Job: stiffen the foot of a welded robot pedestal between its column and each floor anchor. There are four places per pedestal, so 80 pieces a year.

Datum is the centre of the floor plate's top face.
- Floor plate: mild steel, 640 mm square, 15 mm thick.
- Column: a mild steel tube, 356 mm outside, standing on the plate at the centre, 410 mm tall.
- Anchors: M20 at 280 mm from the centre in both directions, thus 396 mm out along the diagonals. Each has a 40 mm washer, and a socket about 44 mm across must fit over its head.

When the arm brakes hard, one anchor can pull with 19 kN. The plate must not flex noticeably between anchor and column. The pedestal stands indoors and is coated as a whole.

The anchor pulls 396 - 178 = 218 mm outside the tube's wall. The floor plate alone, taken as 330 mm wide on average, would bend up by about 3 mm there. An upright rib on each diagonal stops that.

I laser-cut it from the floor's own 15 mm S235 plate, so both come from one sheet, and weld it to tube and floor. At the tube it is 240 mm high. The moment there is 19 kN x 218 mm = 4.1 kN m, which gives 29 MPa in the rib alone. The moment falls toward the anchor, so the upper edge slopes down to 20 mm.

The rib runs out 180 mm and ends 38 mm short of the anchor's centre, which leaves 16 mm beside the socket. Over that last stretch the plate works alone, at about 100 MPa. The inner corner is square, so the weld round the tube's foot has to stop at each side of the rib.

The model, in CadQuery:

```python
"""Pedestal rib."""

import cadquery as cq

FOOTING = 15
PEDESTAL_RIB = [(0, 0), (180, 0), (180, 20), (20, 240), (0, 240)]  # from the tube toward each anchor


def make_pedestal_rib():
    # corners are (x, z)
    return cq.Workplane("XZ").polyline(PEDESTAL_RIB).close().extrude(FOOTING / 2, both=True)


result = make_pedestal_rib()
```
